- An operator lifts the cover off a wafer pod and parks it beside the opener. This part holds it there.
- Datum: bench surface under the opener's centre; +X toward the parking place, +Y rearward; mm.
- Opener's frame: wall from X 132 to X 180. At Z 73.5 it has an 8 bore at Y −115.5 and a slot, 8 high and 10.4 wide, at Y 115.5. An earth bar with holes for M4 screws closes both at X 132.
- Cover: open below, with a skirt 267 x 277 inside and 283 x 292 outside, the shorter side along X. An inner ledge lies 20.5 above the skirt's foot and must not be touched.
- Load: 20 N, at worst all on one side.
- Room: up to X 622 and Y ±200.
- ISO class 3: few surfaces that collect particles. Wiped with isopropanol; static charge must drain to the earth bar.
- Yearly need: 300.

A tray would have a large surface to wipe, so I park the cover on one bent rod. It is 7.94 mm 316 stainless steel. It needs no coating, so charge drains through bare metal.

- **Holding the cover:** two raised rails, 251 mm apart, reach up inside the skirt with about 9 mm of play a side. The skirt's end walls stand where the lower runs begin to rise. The rails stay at least 2.5 mm below the ledge.
- **Support:** the far end bends down and runs along the bench, so the frame doesn't carry the rack as a cantilever.
- **Strength:** 20 N in the middle of one side, over 335 mm, gives 20 x 335 / 4 = 1,675 N mm. Over a section modulus of 49 mm³ that is 34 MPa, which is low for this steel.
- **Bending:** all twelve bends have a 14 mm radius, so one tool makes them. The frame's slot takes their scatter.
- **Ends:** each is tapped M4, 12 mm deep, and is drawn against the earth bar.

CAD program (OpenSCAD, mm):

```openscad
// Rack.

$fn = 96;

function slope(angle) = tan(angle);

// The tapping drill of a metric coarse thread.
function core(size) = size - lookup(size, PITCH);

SIDES = [1, -1];
PITCH = [[3, 0.5], [4, 0.7], [5, 0.8]];
DRILL_POINT = 118;
CORE_SPARE = 2.5;
EDGE_BREAK = 0.5;
FRAME_W = 360;
OPENING_W = 264;
LOBE_L = 48;
OVERALL_L = 747;
ROD_BEND_R = 14;
ROD_D = 7.938;
RACK_Z = 73.5;
RACK_Y = 115.5;
RAIL_Z = 89;
RAIL_Y = 125.5;
RAIL_FROM = 230;
RAIL_TO = 454;
RACK_JOG = 21;
RACK_FOOT_Y = 63;
RACK_END = OVERALL_L - LOBE_L - FRAME_W / 2 - ROD_D / 2;
RACK_END_Y = 113;
RACK_END_Z = 71;
RACK_START = OPENING_W / 2;
RACK_THREAD = 12;
BEND_STEP = 5;  // degrees of bend to a facet
eps = 0.01;

function unit(v) = v / norm(v);

// A blind hole up from z = 0, at its full size as far as length, with the drill's point beyond.
module drilled(d, length) {
    rotate_extrude()
        polygon([
            [0, 0], [d / 2, 0], [d / 2, length],
            [0, length + d / 2 * slope(90 - DRILL_POINT / 2)]
        ]);
}

// A blind thread that runs up from z = 0.
module tapped(size, length) {
    translate([0, 0, -eps])
        cylinder(d = size, h = length + eps);
    drilled(core(size), length + CORE_SPARE);
}

// The corners of the rod's centre line, from one end to the other; x counts from its ends.
function rack_corners() =
    let (
        side = [
            [RACK_START, RACK_Y, RACK_Z],
            [RAIL_FROM - RACK_JOG, RACK_Y, RACK_Z],
            [RAIL_FROM, RAIL_Y, RAIL_Z],
            [RAIL_TO, RAIL_Y, RAIL_Z],
            [RAIL_TO + RACK_JOG, RACK_END_Y, RACK_END_Z],
            [RACK_END, RACK_END_Y, RACK_END_Z],
            [RACK_END, RACK_FOOT_Y, ROD_D / 2]
        ],
        last = len(side) - 1
    )
    [for (way = SIDES, i = [0 : last])
        let (c = side[way > 0 ? i : last - i])
        [c[0] - RACK_START, way * c[1], c[2]]];

// Sections of the rod round the corner b, each as [centre, direction, radius].
function bend(a, b, c) =
    let (
        u = unit(b - a),
        v = unit(c - b),
        angle = acos(u * v),
        inward = unit(v - (u * v) * u),
        centre = b - ROD_BEND_R * tan(angle / 2) * u + ROD_BEND_R * inward,
        steps = ceil(angle / BEND_STEP)
    )
    [for (i = [0 : steps])
        let (t = angle * i / steps)
        [centre + ROD_BEND_R * (sin(t) * u - cos(t) * inward),
         cos(t) * u + sin(t) * inward,
         ROD_D / 2]];

// A normal for each section, carried along the rod without twist.
function normals(sections, i = 0, n = [0, 0, 1]) =
    i == len(sections) ? [] :
    let (t = sections[i][1], m = unit(n - (n * t) * t))
    concat([m], normals(sections, i + 1, m));

// A round rod through the corners, with its end edges broken.
module bent_rod(corners) {
    last = len(corners) - 1;
    u = unit(corners[1] - corners[0]);
    v = unit(corners[last] - corners[last - 1]);
    sections = concat(
        [[corners[0], u, ROD_D / 2 - EDGE_BREAK],
         [corners[0] + EDGE_BREAK * u, u, ROD_D / 2]],
        [for (i = [1 : last - 1])
            each bend(corners[i - 1], corners[i], corners[i + 1])],
        [[corners[last] - EDGE_BREAK * v, v, ROD_D / 2],
         [corners[last], v, ROD_D / 2 - EDGE_BREAK]]
    );
    across = normals(sections);
    n = $fn;
    count = len(sections);

    skin = [for (i = [0 : count - 1])
        let (s = sections[i], x = across[i], y = cross(s[1], x))
        for (j = [0 : n - 1])
            s[0] + s[2] * (cos(360 * j / n) * x + sin(360 * j / n) * y)];

    sides = [for (i = [0 : count - 2], j = [0 : n - 1])
        let (p = i * n + j, q = i * n + (j + 1) % n)
        each [[q, p, p + n], [q, p + n, q + n]]];

    polyhedron(
        points = skin,
        faces = concat(
            [[for (j = [0 : n - 1]) j]],
            sides,
            [[for (j = [n - 1 : -1 : 0]) (count - 1) * n + j]]
        ),
        convexity = 6
    );
}

points = rack_corners();

difference() {
    bent_rod(points);
    for (end = [points[0], points[len(points) - 1]])  // M4
        translate(end)
            rotate([0, 90, 0])
                tapped(4, RACK_THREAD);
}
```
